The nodding head of a toy robot hangs on a linkage of beams, and this is its hinge pin. There are five in each toy, so 200,000 a year.

Two beams lie side by side, each 9.8 mm thick on a 10 mm pitch. Take the outer grid plane of the first beam as zero; its face is 0.1 mm below. Both have a 7.6 mm hole, narrowing to 7.5 mm at mid-thickness, with mouths 8.4 mm wide and 0.9 mm deep on both faces; the last 0.4 mm of each mouth is a 45 degree cone down to the hole. The first beam must turn freely on the pin. The second must hold it fast, so that the joint cannot work loose.

The beams swing against each other by up to 35 degrees, about once a second, unlubricated. If the head jams at mid-stroke, 21 N acts across the joint. The pin may not stand out beyond zero or beyond 20 mm. A child pushes it in from the first beam's side and pulls it out again, with no more than 50 N.

One pin has to be loose in one beam and tight in the next, so its shank has two sizes. For the first 10 mm or so it is 7.3 mm, which leaves at least 0.2 mm of play even at the hole's narrow middle. From 11 to 19 mm it is 7.75 mm and grips. Behind that an 8.05 mm bead opens in the second beam's far mouth. The tip ends at 19.9 mm.

The head is 8.2 mm across and sinks into the first beam's mouth. It keeps that beam on without clamping it.

The gripping end must close and the head must not, so the 2.2 mm slit starts 2 mm below the top and runs out at the tip. The head stays a closed ring. The bore is 5.4 mm and widens toward the tip, so a core pulls out that way.

Acetal suits both halves: it runs dry on the beams and springs back. Across the 7.3 mm shank, 21 N over 8 mm is only 0.4 N/mm² of bearing pressure.

CAD program (FreeCAD, mm):

```python
"""Joint pin. Its head lies in the counterbore of the piece that turns on it, and its slit end snaps through the next."""

from math import radians, tan

import FreeCAD as App
import Part
from FreeCAD import Vector

PITCH = 10
GAP = 0.1                       # each face stands this far inside its grid line
BEAM = PITCH - 2 * GAP
BORE = 7.6
MOUTH_DEPTH = 0.9
COLLAR = 8.2
SEAT = GAP + MOUTH_DEPTH        # from a grid line to the foot of the cone at the bottom of a hole's mouth
COLLAR_LAND = SEAT - (COLLAR - BORE) / 2
SPRING = 0.15                   # a slit pin is moulded this much over its hole, and closes as it goes in
GRIP = BORE + SPRING
BEAD, BEAD_RAMP = 0.15, 0.4     # stands over a pin's shank, and opens behind the hole; its flanks are shallow, for a child's hand
FREE = BORE - 0.3               # pins and axles that turn
PIN_BORE = 5.6
PIN_SLIT = 2.2
LEAD_IN = 0.4
DRAFT = 0.6
LONG_LAND = PITCH - SEAT
JOINT_PIN_LENGTH = 2 * PITCH - GAP


def turned(points):
    """A body of revolution about Z from (radius, z) points."""
    corners = [Vector(r, 0, z) for r, z in points]
    profile = Part.Face(Part.makePolygon(corners + corners[:1]))
    return profile.revolve(Vector(0, 0, 0), Vector(0, 0, 1), 360)


def post(diameter, z0, z1, draft=DRAFT):
    """A drafted round boss or core that grows from z0 to z1, up or down."""
    return turned([(0, z0), (diameter / 2, z0), (diameter / 2 - abs(z1 - z0) * tan(radians(draft)), z1), (0, z1)])


def beaded_end(land):
    """(radius, distance) from the grid plane between the beams toward the tip: a grip as far as land, then a bead that opens behind the hole, and pulls out again over its ramp."""
    return [(GRIP / 2, SEAT), (GRIP / 2, land), (GRIP / 2 + BEAD, land + BEAD_RAMP), (GRIP / 2, land + MOUTH_DEPTH)]


def joint_pin_bore():
    return post(PIN_BORE - 0.2, 0, -JOINT_PIN_LENGTH, -DRAFT)


pin = turned([(0, 0), (COLLAR / 2, 0), (COLLAR / 2, GAP - COLLAR_LAND), (FREE / 2, -SEAT), (FREE / 2, -PITCH - SEAT + LEAD_IN),
              *[(r, -PITCH - z) for r, z in beaded_end(LONG_LAND)], (0, -JOINT_PIN_LENGTH)])
pin = pin.cut(joint_pin_bore())
slit = Part.makeBox(BEAM, PIN_SLIT, JOINT_PIN_LENGTH, Vector(0, -PIN_SLIT / 2, -2 - JOINT_PIN_LENGTH))
pin = pin.cut(slit)

result = pin
Part.show(result)
```
